Design a short arm that holds a toy's spinning wind indicator out in front of its headlamps.

Datum: axis of the fixed pin it hangs on, at the arm's underside; x forward, y left; mm.
- Pin: 4.4 across, from level 1.4 to 4.7. The lug that carries it comes from the right, lies below level 1.4, and reaches 3 ahead of the pin.
- A 5.8 cap closes the joint from above, at level 5.0.
- The indicator's sleeve stands at x 20.4 with its foot at level 5.4. It is 7.3 across, with a socket 4.8 wide and 7.8 deep.
- A headlamp's side is 5.3 to the right.

The worst load is a 10 N knock down at the sleeve. The arm must not swing far sideways. It is pushed together by hand, without glue. Quantity: 60,000 a year.

A 10 N knock, 17 mm ahead of the lug's edge, bends the neck with 170 N·mm. I leave the neck solid, at least 4.8 mm wide and 3.3 high over the lug, which gives about 20 MPa, half of what ABS takes. The knock also levers the eye upward with about 58 N, which the push fits may not hold; that must be tested.

Beyond the neck the boom is 8.6 mm wide and 5.4 high, so it clears the lamp by about 1 mm. Injection moulding wants even walls, so the boom is hollow from below, with 1.2 mm sides and a 1.5 mm top.

The eye has a 1.4 mm rebate underneath that drops over the lug. Its front edge stands 0.5 mm from the lug and stops the arm when it is pushed toward the lamp. Outward, only the grip on the pin holds it, which must be tested.

At the far end a 4.8 mm peg, 5.5 high, takes the sleeve. It grips at its root and on crush ribs, for a push by hand.

The model, in CadQuery:

```python
"""Anemometer arm."""

import math
import cadquery as cq

WALL, RIB, WEB_T = 1.5, 1.3, 1.2
DRAFT, FINE_DRAFT, SHUT_DRAFT = 1.0, 0.6, 3.0  # walls; peg and crush ribs; rebate
LEAD = 0.3
GRIP, GRIP_L, EASE = 0.02, 1.2, 0.06
CRUSH, CRUSH_R, CRUSH_L = 0.2, 0.3, 1.7  # interference over the ribs; a rib's radius and length
LAND = 1.5  # the straight part of a peg or socket
BOOM_L = 20.4
BOOM_W = 8.6
BOOM_H = 5.4
EYE_D = 7.2
EYE_H = 5.0
LUG_R = 3.0
LUG_PIN = 4.4
LUG_RISE = 1.4
MAST_PEG = 4.8
MAST_PEG_H = 5.5


def lean(height, degrees=DRAFT):
    return abs(height) * math.tan(math.radians(degrees))


def polar(radius, degrees):
    return radius * math.cos(math.radians(degrees)), radius * math.sin(math.radians(degrees))


def prism(x0, x1, y0, y1, height, radius=0, draft=DRAFT):
    """An oblong block on z = 0, narrowing on its way up."""
    face = cq.Sketch().rect(x1 - x0, y1 - y0)
    if radius:
        face = face.vertices().fillet(radius).reset()
    slant = height / math.cos(math.radians(draft))  # a tapered extrusion is measured along its wall
    return (
        cq.Workplane("XY", origin=((x0 + x1) / 2, (y0 + y1) / 2, 0))
        .placeSketch(face)
        .extrude(slant, taper=draft)
    )


def turned(*profile, at=(0, 0)):
    """Revolves a closed profile of (radius, level) corners."""
    return (
        cq.Workplane("XZ")
        .polyline(profile)
        .close()
        .revolve(360, (0, 0), (0, 1))
        .translate((at[0], at[1], 0))
    )


def boss(d, z0, z1, at=(0, 0)):
    return turned((0, z0), (d / 2, z0), (d / 2 - lean(z1 - z0), z1), (0, z1), at=at)


def peg(d, z0, z1, land, at=(0, 0)):
    """A pin with a lead-in at its tip z1."""
    straight = z0 + land
    tip_r = d / 2 - lean(z1 - LEAD - straight, FINE_DRAFT)
    return turned(
        (0, z0), (d / 2, z0), (d / 2, straight), (tip_r, z1 - LEAD), (tip_r - LEAD, z1), (0, z1), at=at
    )


def tight_peg(d, z0, z1, land, at=(0, 0)):
    """A peg that is pushed into a hole of d."""
    body = peg(d - EASE, z0, z1, land, at)
    grip_r, grip_z = (d + GRIP) / 2, z0 + GRIP_L
    body = body.union(
        turned((0, z0), (grip_r, z0), (grip_r, grip_z), (d / 2 - EASE, grip_z + 0.15), (0, grip_z), at=at)
    )
    # Ribs from z0 toward z1, which a hole of d flattens.
    end = z0 + min(CRUSH_L, z1 - z0 - LEAD - 0.1)
    for angle in (0, 90, 180, 270):
        x, y = polar((d + CRUSH) / 2 - CRUSH_R, angle)
        rib = turned(
            (0, z0),
            (CRUSH_R, z0),
            (CRUSH_R - lean(end - z0, FINE_DRAFT), end - 0.6),
            (0.15, end),
            (0, end),
            at=(at[0] + x, at[1] + y),
        )
        body = body.union(rib)
    return body


# boom
arm = prism(
    EYE_D / 2 - 0.6, BOOM_L + BOOM_W / 2, -BOOM_W / 2, BOOM_W / 2, BOOM_H, radius=BOOM_W / 2 - 0.6
)
arm = arm.faces(">Z").edges().fillet(0.4)

# eye and its neck
arm = arm.union(boss(EYE_D, 0, EYE_H))
arm = arm.union(prism(0, EYE_D, -2.4, 2.4, EYE_H - 0.3))

# hollow underside
arm = arm.cut(
    prism(
        EYE_D / 2 + WALL,
        BOOM_L + BOOM_W / 2 - WEB_T,
        WEB_T - BOOM_W / 2,
        BOOM_W / 2 - WEB_T,
        BOOM_H - WALL,
        radius=2.5,
    )
)

# rebate, and the lug pin's hole with a lead-in at its mouth
arm = arm.cut(prism(-EYE_D, LUG_R + 0.5, -EYE_D, EYE_D, LUG_RISE, draft=SHUT_DRAFT))
arm = arm.cut(
    turned(
        (0, LUG_RISE),
        (LUG_PIN / 2 + LEAD, LUG_RISE),
        (LUG_PIN / 2, LUG_RISE + LEAD),
        (LUG_PIN / 2, EYE_H),
        (0, EYE_H),
    )
)

# hollow mast peg
arm = arm.union(tight_peg(MAST_PEG, BOOM_H, BOOM_H + MAST_PEG_H, LAND, at=(BOOM_L, 0)))
arm = arm.cut(boss(MAST_PEG - 2 * RIB, BOOM_H - WALL, BOOM_H + MAST_PEG_H - RIB, at=(BOOM_L, 0)))

result = arm
```
